Job: the fixed internal gear of an 8:1 planetary stage in a robot joint, with a 12-tooth sun.

Three planets roll in it at 10 mm centres: 36 teeth, module 0.4, 20°, profile shift 0.538, tips 15.55 mm. Taking the gear's rear face as zero, they run from 0.05 to 7.05.

The gear stands in a 45 mm housing bore on a floor at zero. At 7.3 the outer ring of a 37 mm bearing and a retainer press on it. Eight M2.5 screws pass through on a 40.5 mm circle from 0°. The housing has two 2 mm dowels on a 41 mm circle at 22.5° and 202.5°.

Peak reaction is 19 N m, 367 N at each planet. The whole joint may have 15 arcmin of backlash. Greased, -20 to 80 °C. Yearly need: 1,500.

With a 12-tooth sun, 8:1 takes 12 × 7 = 84 teeth. Unshifted centres would be 9.6 mm, so a shift of 1.677 brings the mesh out to 10.

The teeth run through the full 7.3 mm, so a broach can cut them in one pass. The steel is 16MnCr5, case-hardened and quenched on a plug. The teeth stay as quenched, so they are cut 0.02 mm thin to leave room for distortion. The faces are ground, and so is the outside, to 44.99 mm and true to the teeth.

That outside alone centres the gear. The dowel holes are 2.15 mm, to be filled with retaining compound: the dowels stop rotation without pulling the gear sideways.

Screw holes are 2.7 mm and leave about 1 mm of steel to the tooth roots. Twelve more holes of that size, between the screws, save mass.

The part in build123d (millimetres):

```python
"""Ring gear. Its rear face, the brief's zero, lies at z = 14.5; the front is up."""

from math import acos, atan, cos, degrees, dist, pi, radians, sin, sqrt, tan
from build123d import *

LEAD_IN = 0.5  # at seats that are entered blind
MOUTH = 0.2  # countersink at the screw and dowel holes, and the front edge of the toothed bore
PILOT_PLAY = 0.01  # in diameter, between the gear's outside and the housing bore that centres it
MODULE, PRESSURE_ANGLE = 0.4, 20
RING_TEETH = 84
RING_SHIFT = 1.677
RING_TIP_D = 34.1
RING_BACKLASH = 0.02  # off the ring's teeth, which stay as quenched
RING_D, RING_REAR, RING_FRONT = 45, 14.5, 21.8
DOWELS = 2
DOWEL_D = 2
DOWEL_CIRCLE = 41
DOWEL_AT = 22.5
DOWEL_BED_D = 2.15  # wide in the ring gear and filled with retaining compound: only the pilot centres it
LIGHTENING_HOLES = 2  # between two screws of the ring gear, where there is no dowel
RETAINER_SCREWS = 8
RETAINER_CIRCLE = 40.5
RETAINER_HOLE_D = 2.7
RING_SECTION = [
    (RING_TIP_D, RING_REAR), (RING_TIP_D, RING_FRONT, MOUTH),
    (RING_D - PILOT_PLAY, RING_FRONT, LEAD_IN), (RING_D - PILOT_PLAY, RING_REAR, LEAD_IN)]


def polar(radius, angle):
    return radius * cos(radians(angle)), radius * sin(radians(angle))


def on_circle(diameter, count, start=0):
    return [polar(diameter / 2, start + k * 360 / count) for k in range(count)]


RETAINER_SPOTS = on_circle(RETAINER_CIRCLE, RETAINER_SCREWS)
DOWEL_SPOTS = on_circle(DOWEL_CIRCLE, DOWELS, DOWEL_AT)
LIGHTENING_SPOTS = [spot for k, spot in enumerate(on_circle(RETAINER_CIRCLE, RETAINER_SCREWS * (LIGHTENING_HOLES + 1)))
                    if k % (LIGHTENING_HOLES + 1) and min(dist(spot, dowel) for dowel in DOWEL_SPOTS) > 2 * DOWEL_D]


def at_height(spots, z):
    return [(x, y, z) for x, y in spots]


def chamfered(section):
    """The corners of a turned section as (radius, height), with its chamfers cut."""
    corners, points = [Vector(row[0] / 2, row[1]) for row in section], []
    for k, row in enumerate(section):
        neighbours = corners[k - 1], corners[(k + 1) % len(corners)]
        points += [corners[k] + (n - corners[k]).normalized() * row[2] for n in neighbours] if len(row) > 2 else [corners[k]]
    return [(p.X, p.Y) for p in points]


def half_section(section):
    with BuildSketch(Plane.XZ) as sketch:
        with BuildLine():
            Polyline(chamfered(section), close=True)
        make_face()
    return sketch.sketch


def gear_outline(teeth, shift, inner_d, outer_d, thinning, start=0):
    """Involute teeth between two diameters, the first at the angle start."""
    alpha, pitch_r = radians(PRESSURE_ANGLE), MODULE * teeth / 2
    base_r, inner, outer = pitch_r * cos(alpha), inner_d / 2, outer_d / 2
    at_base = (MODULE * (pi / 2 + 2 * shift * tan(alpha)) - thinning) / (2 * pitch_r) + tan(alpha) - alpha
    first, last = (tan(acos(min(base_r / r, 0.999))) for r in (inner, outer))
    rolls = [first + (last - first) * k / 4 for k in range(5)]
    flank = [(base_r * sqrt(1 + t * t), degrees(at_base - t + atan(t))) for t in rolls]
    foot = flank[0][1]
    edges = []
    for k in range(teeth):
        middle = start + k * 360 / teeth
        for side in (-1, 1):
            edges.append(Edge.make_spline([Vector(polar(r, middle + side * a)) for r, a in flank]))
            if inner < base_r:
                edges.append(Edge.make_line(polar(inner, middle + side * foot), polar(flank[0][0], middle + side * foot)))
        edges.append(Edge.make_three_point_arc(*(polar(outer, middle + side * flank[-1][1]) for side in (-1, 0, 1))))
        edges.append(Edge.make_three_point_arc(*(polar(inner, middle + a) for a in (foot, 180 / teeth, 360 / teeth - foot))))
    return Face(Wire.combine(edges)[0])


def ring_gear_room():
    """What the broach takes out of the ring gear."""
    root_d = MODULE * (RING_TEETH + 2 * RING_SHIFT + 2.2)
    return gear_outline(RING_TEETH, RING_SHIFT, RING_TIP_D - 0.2, root_d, -RING_BACKLASH, 180 / RING_TEETH)


with BuildPart() as part:
    revolve(half_section(RING_SECTION), Axis.Z)
    extrude(ring_gear_room(), RING_FRONT, dir=(0, 0, 1), mode=Mode.SUBTRACT)
    for spots, d in ((RETAINER_SPOTS, RETAINER_HOLE_D), (DOWEL_SPOTS, DOWEL_BED_D)):
        with Locations(at_height(spots, RING_FRONT)):
            CounterSinkHole(d / 2, d / 2 + MOUTH, counter_sink_angle=90)
    with Locations(at_height(LIGHTENING_SPOTS, RING_FRONT)):
        Hole(RETAINER_HOLE_D / 2)

result = part.part
```
